- Carries the fabric filter in a floor robot's dust box. Air rises through the fabric, then drops down a round chimney to the fan.
- Datum, in mm: x from the box's middle, y from the robot's centre, z from the floor.
- Box: inner outline x ±53.5, y -76.5 to 34.5, corners 18.5; the ledge for the fabric is at z 40.3.
- Chimney at (0, -45): a collar 44.4 across stands up to z 42.1. Inside, it is about 42.2 across from the top down to z 37.4, and widens below that at 45°.
- Fabric: 0.5 thick, glued underneath, with a 44.8 hole.
- Box cover: flat underside at z 45; a lip just inside the rim reaches down to z 43.
- A clogged filter is drawn upward with up to 10 N.
- It pulls out by hand at about 3 N and must not work upside down.
- 200,000 a year.

Suction tries to lift the filter off its ledge, so the grid has to press the fabric down at the rim and round the chimney. It is moulded in ABS. An outer frame 2 mm wide rises to z 43, where the cover's lip meets it. Bars 1.6 mm wide at 20 mm pitch back the fabric, and a ring surrounds the collar.

A grip 9.2 mm wide bridges the chimney. Two flat legs under it snap below the narrow throat with barbs of 0.35 mm, whose 45° faces let go by hand. The grip and six posts on the ring reach z 45, so the cover takes the lift. They also keep a 2.9 mm gap over the ring for the air.

Put in upside down, the posts and grip keep the cover from shutting. Windows in the grip let the mould form the barbs without slides. A short post under the grip takes the gate, so its scar hangs free in the chimney.

The part in CadQuery (millimetres):

```python
"""Filter grid."""

import math
import cadquery as cq

DRAFT = 1
FAN_Y = -45
BIN_HALF, BIN_Y0, BIN_Y1, BIN_CORNER = 55, -78, 36, 20
BIN_LEDGE = 40.3
BIN_TOP = 45
BIN_RIM = 1.45
CHIMNEY_R = 22.7
FABRIC = 0.5
FABRIC_SQUEEZE = 0.1
GRID_PITCH = 20
GRID_T = 1.4
GRID_Z = BIN_LEDGE + FABRIC - FABRIC_SQUEEZE
THROAT_R, THROAT_Z, THROAT_RAMP, FILTER_HOLE = 21.1, 37.4, 45, 44.8  # the chimney narrows to a collar, which stands through the filter
GRIP_HALF, GRIP_Z, GATE_POST, GRID_POSTS = 4.6, BIN_TOP - GRID_T, 2.2, (50, 90, 130, 230, 270, 310)
LEG_HALF, LEG_BARB, LEG_TIP, LEG_SAG = 3, 0.35, 35, 0.17  # the flat legs touch the round throat at their edges
LEG_FACE, LEG_CREST = THROAT_R - LEG_SAG - 0.2, THROAT_R - LEG_SAG + LEG_BARB


def slope(degrees):
    return math.tan(math.radians(degrees))


def polar(r, degrees, centre=(0, 0)):
    return centre[0] + r * math.cos(math.radians(degrees)), centre[1] + r * math.sin(math.radians(degrees))


def peg(d, z0, z1, centre=(0, FAN_Y), angle=DRAFT):
    """A round boss or hole, d across at z0, that narrows toward z1."""
    return (
        cq.Workplane("XZ", origin=(centre[0], centre[1], 0))
        .polyline([(0, z0), (d / 2, z0), (d / 2 - abs(z1 - z0) * slope(angle), z1), (0, z1)])
        .close()
        .revolve(360, (0, 0), (0, 1))
    )


def bin_block(grow, height):
    """The bin's outline, grown and extruded from the underside of the grid."""
    return (
        cq.Workplane("XY", origin=(0, (BIN_Y0 + BIN_Y1) / 2, GRID_Z))
        .rect(2 * (BIN_HALF + grow), BIN_Y1 - BIN_Y0 + 2 * grow)
        .extrude(height)
        .edges("|Z")
        .fillet(BIN_CORNER + grow)
    )


def leg_pair(*points):
    """An outline of (x, z) as wide as a leg, whose sides narrow toward the tip, on both sides of the fan's axis."""
    tip_half = LEG_HALF - (BIN_TOP - LEG_TIP) * slope(3)
    sides = (
        cq.Workplane("YZ", origin=(0, FAN_Y, 0))
        .polyline([(-LEG_HALF, BIN_TOP), (LEG_HALF, BIN_TOP), (tip_half, LEG_TIP), (-tip_half, LEG_TIP)])
        .close()
        .extrude(30)
    )
    return (
        cq.Workplane("XZ", origin=(0, FAN_Y, 0))
        .polyline(list(points))
        .close()
        .extrude(GRIP_HALF, both=True)
        .intersect(sides)
        .mirror("YZ", union=True)
    )


def leg_windows():
    """The openings in the filter's grip through which the barbs of its two legs are moulded, about the fan's axis."""
    face, crest = LEG_FACE, LEG_CREST
    ramp = [(x, THROAT_Z - (x + LEG_SAG - THROAT_R) / slope(THROAT_RAMP)) for x in (face, crest)]
    return leg_pair((face - 0.08, BIN_TOP), *ramp, (crest + 0.45, BIN_TOP))


low, ring, face, crest = GRID_Z, FILTER_HOLE / 2, LEG_FACE, LEG_CREST
# it snaps under the chimney's throat, and keeps the ring on its seat while the cover is open; the shut cover takes the suction's lift
legs = leg_pair((face - 1.15, GRIP_Z), (face - 0.95, LEG_TIP), (face - 0.3, LEG_TIP), (crest, THROAT_Z - 0.65), (crest, GRIP_Z))

grid = (
    cq.Workplane("XY", origin=(0, FAN_Y, low))
    .rarray(GRID_PITCH, 1, 5, 1)
    .rect(1.6, 200)
    .extrude(GRID_T)
    .rarray(1, GRID_PITCH, 1, 7)
    .rect(200, 1.6)
    .extrude(GRID_T)
    .pushPoints([(0, 0)])
    .circle(CHIMNEY_R + 2)
    .extrude(GRID_T)
    .intersect(bin_block(-BIN_RIM - 1, GRID_T))
)
rim_height = BIN_TOP - 2 - low
grid = grid.union(bin_block(-BIN_RIM - 0.25, rim_height).cut(bin_block(-BIN_RIM - 2.25, rim_height)))

# the grip and the posts bear on the cover; upside down, they keep it from shutting
grip = (
    cq.Workplane("XY", origin=(0, FAN_Y, low + GRID_T))
    .rect(2 * (ring + 1.6), 2 * GRIP_HALF)
    .extrude(BIN_TOP - low - GRID_T, taper=DRAFT)
)
grid = grid.union(grip).cut(peg(2 * ring, low, GRIP_Z))
grid = grid.union(legs).union(peg(GATE_POST, GRIP_Z, LEG_TIP))  # the post takes the gate, whose scar then hangs free in the chimney
grid = grid.cut(leg_windows())
for angle in GRID_POSTS:
    grid = grid.union(peg(1.9, low + GRID_T, BIN_TOP, polar(ring + 1.15, angle, (0, FAN_Y))))

result = grid
```
